An aluminium box lid, 2.5 mm thick, has to hook onto its box without hinges. Design the piece under each side of the lid that does this.

Each box wall carries two pins, 6 mm across and 8 mm long, with weld collars 1 mm high at the wall. Measured from the box's front and the floor, they are at 130 and 228 mm back, both 131.5 mm up. The closed lid's underside is at 141.5 mm, and the lid rests on the wall, not on the pins.

The lid is drawn off by hand, forward and up at 45 degrees. Latches at the front bar that movement, so with them shut no edge may lift. Only hand forces act.

A fan on one wall reaches 96 mm back and 127 mm up. The rear wall is at 250.5 mm. The same piece should serve both sides. That makes 400 a year.

If the lid may leave only at 45 degrees, slots at 45 degrees do the holding together with the latches: a straight lift can only slide the lid forward and up along the pins, and the shut latches bar that. A flat strip with two open slots is enough, and being flat it fits left and right.

I laser-cut it from 2.5 mm aluminium 5052, the lid's own material, so it can be welded underneath. It is 20 mm high and runs from 115 to 248 mm, clear of fan and rear wall.

The slots are 6.3 mm wide, 0.3 mm more than the pins, and open at the lower edge towards the rear. Their closed ends reach a little past the pins, so the lid sits down on the wall first. Between slot and lid about 6.5 mm of metal remains. The lower corners are rounded, and the strip is tumbled because hands reach past it.

The model, in OpenSCAD:

```openscad
// Lid rail.

$fn = 96;

BOX_TOP = 144;
SHEET = 2.5;
LID_WAY = 45;
LID_PIN_Y = [130, 228];
LID_PIN_Z = 131.5;
LID_SLOT = 6.3;
RAIL_FROM = 115;
RAIL_TO = 248;
RAIL_H = 20;
RAIL_R = 1.5;

module slot_overall(length, width) {
    hull()
        for (side = [-1, 1])
            translate([side * (length - width) / 2, 0])
                circle(d = width);
}

module blank(extra = 0) {
    translate([RAIL_FROM, BOX_TOP - SHEET - RAIL_H])
        square([RAIL_TO - RAIL_FROM, RAIL_H + extra]);
}

module outline() {
    // Only the corners along the lower edge are rounded; the top is cut square.
    intersection() {
        blank();
        offset(r = RAIL_R) offset(delta = -RAIL_R)
            difference() {
                blank(extra = 2 * RAIL_R);
                for (y = LID_PIN_Y)
                    translate([y, LID_PIN_Z])
                        rotate(-LID_WAY)
                            translate([RAIL_H / 2, 0])
                                slot_overall(RAIL_H + LID_SLOT + 1, LID_SLOT);
            }
    }
}

linear_extrude(height = SHEET)
    outline();
```
